- Purpose: take heat from two places on a drone's electronics and give it to the air that the rotors draw through the fuselage, front to rear.
- Datum: front edge of the thermal pad on the video processor, at its top face and mid-width.
- First source: the processor, up to 2 W, under a pad 18 mm wide and 10 mm long.
- Second source: motor drives, reached by a bed of soft putty 17 mm wide, 32.5 to 37.1 mm aft, its top level with the pad.
- A receiver module and cables hang 3.3 mm above the datum, and other cables 40.5 mm aft of it.
- It rests on pad and putty, which cling to it; no other load.
- Every gram shortens the flight.
- Air up to 40 °C. 100,000 a year.

One light piece must bridge both sources and still let air through lengthwise. A strip folded into fins does this: it has the same section all along, so it is folded continuously and cut to length. Nearly pure aluminium, 1050-H14, folds sharply and conducts well.

The strip is 0.2 mm thick, with ten fins at 2 mm pitch, 3 mm high and 18.2 mm wide over all. It stays 0.3 mm under the module and cables. At 40 mm long it covers the pad and reaches past the putty.

Unfolded, the section is about 46 mm long, so both faces give 2 × 46 × 40 ≈ 3,700 mm² to the air. The mass is 46 × 0.2 × 40 × 0.0027 ≈ 1 g. Five lower crests, about 2 mm wide each, lie on the pad and the putty, and the channels between the fins run with the air.

CAD program (CadQuery, mm):

```python
"""Heat spreader. A strip folded into fins; it lies on its lower crests.
Y runs aft and Z up from the datum; X starts in the middle of the first fin, so the datum is at X = 9."""

import cadquery as cq

FIN_T, FIN_PITCH, FIN_H, FIN_COUNT, FIN_L = 0.2, 2, 3, 10, 40  # the rotors draw air along them, from front to rear

span = (FIN_COUNT - 1) * FIN_PITCH
gap = FIN_PITCH - FIN_T


def channels(count, z):
    """Every other gap between the fins, centred at height z."""
    return (
        cq.Workplane("XZ", origin=(span / 2, 0, z))
        .rarray(2 * FIN_PITCH, 1, count, 1)
        .rect(gap, FIN_H - FIN_T)
        .extrude(-FIN_L)
    )


fins = (
    cq.Workplane("XZ", origin=(span / 2, 0, FIN_H / 2))
    .rect(span + FIN_T, FIN_H)
    .extrude(-FIN_L)
    .cut(channels(FIN_COUNT // 2, (FIN_H + FIN_T) / 2))  # open at the top
    .cut(channels(FIN_COUNT // 2 - 1, (FIN_H - FIN_T) / 2))  # open at the bottom
)

result = fins
```
